Between a brush's plastic tube and the toothed wheel that turns it, this part must pass a stall torque of 6.8 N·m and keep the two in line under water. Measured along the axis from the tube's end, the tube (48 mm outside, 44 mm inside) lies on the negative side, with a soft mat round it that ends at −0.3 and has six slots, 2 mm wide and 6.2 mm long, and fins, 92 mm across, that end at −8.5; the wheel's face lies at +2, and its socket has a 47 mm land at +2, a 45.6 mm land at +15.5, six 2 mm ribs that begin at +18.5 and a floor at +25.4. The track that runs on the wheel is 64.9 mm across its band there, and its inner edge lies at +2.4; the wheel has no flange on that side, so this part must keep the track from running off it. The yearly need is 160,000.

A short joint would let the brush rock in its wheel, so the spigot goes 21.5 mm deep and is tight on both lands, by 0.08 mm on the diameter. Between them it is relieved, so it presses home only at the end.

The press fit doesn't have to carry the torque. Six slots, 2.3 mm wide, take the wheel's ribs. At a radius of 21.7 mm, 6.8 N·m is about 52 N a rib, or some 5 MPa on the slot's flank.

On the other side a 43.9 mm spigot, 14 mm long, is glued into the tube. Six keys of 1.6 mm enter the mat's slots and turn it, and a 68 mm skirt covers the mat's end, 1 mm short of its fins. The skirt's face stands some 1.5 mm above the track's band and keeps the track from running inward off the wheel. It is moulded in ABS and parted at the face that meets the wheel.

CAD program (FreeCAD, mm):

```python
"""Brush collar. z is the distance from the robot's middle, so the tube's end, from which the brief measures, lies at z = 164.5."""

import math
import FreeCAD as App
import Part
from FreeCAD import Vector

THIN = 2.0
RIB = 1.6
DRAFT, LEAST_DRAFT = 1.0, 0.6
TIGHT = 0.08  # on the diameter, where they are pressed together; shoulders or stops hold each such fit both ways, and keys carry its torque
WHEEL_IN = 166
WHEEL_BORE, WHEEL_RIBS, SPLICE_D, SPLICE_STEP, SPLICE_END = 47, 6, 45.6, 180, 188
TUBE_D = 48
TUBE_OUT = 164.5
MAT_OUT = 156
DOGS, DOG_END = 6, 158  # keys between collar and mat
ORIGIN, AXIS = Vector(0, 0, 0), Vector(0, 0, 1)


def slope(degrees):
    return math.tan(math.radians(degrees))


def oblong(x0, x1, y0, y1, z):
    return Part.makePolygon([Vector(x0, y0, z), Vector(x1, y0, z), Vector(x1, y1, z), Vector(x0, y1, z), Vector(x0, y0, z)])


def drafted(x0, x1, y0, y1, start, end, draft=DRAFT):
    """An extrusion that has its size at start and narrows toward end."""
    inset = abs(end - start) * slope(draft)
    return Part.makeLoft([oblong(x0, x1, y0, y1, start),
                          oblong(x0 + inset, x1 - inset, y0 + inset, y1 - inset, end)], True, True)


def revolved(*points):
    """A profile through (radius, z), revolved about z."""
    outline = [Vector(r, 0, z) for r, z in points]
    return Part.Face(Part.makePolygon(outline + outline[:1])).revolve(ORIGIN, AXIS, 360)


def polar(shape, count):
    return [shape.rotated(ORIGIN, AXIS, 360 / count * k) for k in range(count)]


def spoke(inner, outer, start, end, thickness=RIB):
    """A radial rib along x that has its thickness at end and grows toward start."""
    return drafted(inner, outer, -thickness / 2, thickness / 2, end, start, -LEAST_DRAFT)


def splice(d, start, *levels):
    """Points on a land between wheel and collar, which has its diameter at start and narrows outward."""
    return [(d / 2 - (z - start) * slope(DRAFT), z) for z in levels]


def tube_spigot(start, end):
    """Glued into the brush tube."""
    r, tip = TUBE_D / 2 - THIN - 0.05, end + math.copysign(1.5, start - end)
    return revolved((r - 2.3, start), (r, start), (r - 0.12, tip), (r - 0.7, end), (r - 2.1, end))


def make_brush_collar():
    """Its spigot goes nearly to the wheel's floor and is tight at both ends; the wheel's ribs lie in its slots."""
    face, deep = WHEEL_IN + 0.5, SPLICE_D / 2
    rim = 33.8
    lands = (*splice(WHEEL_BORE + TIGHT, WHEEL_IN, face, face + 4), (WHEEL_BORE / 2 - 0.4, face + 4.4),
             *splice(SPLICE_D + TIGHT, SPLICE_STEP, SPLICE_STEP + 1, SPLICE_END - 1))
    collar = revolved((19.7, TUBE_OUT), (32, TUBE_OUT), (32.2, MAT_OUT + 1), (rim, MAT_OUT + 1), (34, face), *lands,
                      (deep - 0.8, SPLICE_END), (deep - 2.1, SPLICE_END), (deep - 2.4, face), (19.7, face))
    rim_edges = [e for e in collar.Edges if isinstance(e.Curve, Part.Circle) and abs(e.Curve.Radius - rim) < 1e-5]
    collar = collar.makeFillet(0.6, rim_edges)
    collar = collar.fuse(tube_spigot(TUBE_OUT, TUBE_OUT - 14))
    slot = drafted(18, 26, -1.15, 1.15, SPLICE_END - 5.5, SPLICE_END + 1, -DRAFT)
    collar = collar.cut(polar(slot, WHEEL_RIBS))
    dog = spoke(TUBE_D / 2 + 0.3, 32.6, TUBE_OUT + 1, DOG_END + 0.3, RIB)
    return collar.multiFuse(polar(dog, DOGS)).removeSplitter()


result = make_brush_collar()
Part.show(result)
```
